This line carries acid along the spout of a bottle-top dispenser, from the valve to the nozzle. Distances are from the bottle's axis, heights from its rim; everything lies in one vertical plane.

It starts in a horizontal socket, 3.8 mm in diameter, at height 36.5 mm. The socket's floor is at 63.5 mm and its mouth at 76 mm. A nut round the mouth, with a 4.2 mm hole, ends at about 78 mm when tight. The passage behind the socket is 2.5 mm.

It ends pointing straight down in the nozzle's socket, also 3.8 mm and 8 mm deep, with its mouth at 133.5 mm and height 25 mm.

The housing's ceiling is at height 42.5 mm, and at the far end the channel is 4.6 mm wide.

Pressure is 1.5 bar in use and 2.5 in overload. Liquids are concentrated nitric and hydrochloric acid and 30% peroxide, 15 to 40 °C, with no metals released. Air left in this line has to be driven out at the tip, so keep its volume small. 3,000 a year.

The bend decides the route. A plain elbow from height 36.5 down to 25 would have a radius of 11.5 mm, under three times a 4 mm tube, and could kink. So the tube first rises 4 mm at 6°, which allows 15.5 mm for both bends. Its top then just reaches the housing's ceiling.

From the valve it runs straight for 14.8 mm, to where the nut ends, then 36.6 mm up the slope. It turns down through 96° and ends with 8 mm straight in the nozzle.

I use extruded FEP, formed warm. It withstands the acids, contains no metal and is flexible enough to push into its sockets, where it is 0.2 mm tight.

The 0.75 mm wall leaves a 2.5 mm bore that continues the valve's passage without a step. Over 87 mm it holds 4.9 mm² x 87 mm = 0.43 mL, and a wider bore would trap more air. At 2.5 bar the wall sees 0.25 x 1.25 / 0.75 = 0.42 MPa.

The part in build123d (millimetres):

```python
"""Discharge tube. The origin is the centre of the first socket's floor, 63.5 mm from the bottle's axis and 36.5 mm above its rim; X runs along the spout and Y is up."""

from math import cos, radians, sin
from build123d import *

SPOUT_Z = 36.5
BEND_X = 118
BEND_Z = 25
BEND_R = 15.5
NOSE_FROM = 63.5
HOSE_D, HOSE_WALL, HOSE_RISE, HOSE_SOCKET = 4, 0.75, 6, 8
HOSE_SLANT = (BEND_Z + BEND_R - SPOUT_Z - 2 * BEND_R * (1 - cos(radians(HOSE_RISE)))) / sin(radians(HOSE_RISE))
HOSE_FIRST = BEND_X - NOSE_FROM - 2 * BEND_R * sin(radians(HOSE_RISE)) - HOSE_SLANT * cos(radians(HOSE_RISE))

with BuildPart() as p:
    with BuildLine() as path:
        first = Line((0, 0), (HOSE_FIRST, 0))
        up = CenterArc((HOSE_FIRST, BEND_R), BEND_R, -90, HOSE_RISE)
        down = CenterArc((BEND_X - NOSE_FROM, BEND_Z - SPOUT_Z), BEND_R, 90 + HOSE_RISE, -90 - HOSE_RISE)
        Line(up @ 1, down @ 0)
        Line(down @ 1, down @ 1 - Vector(0, HOSE_SOCKET))
    with BuildSketch(Plane.YZ):
        Circle(HOSE_D / 2)
        Circle(HOSE_D / 2 - HOSE_WALL, mode=Mode.SUBTRACT)
    sweep(path=path.line)

result = p.part
```
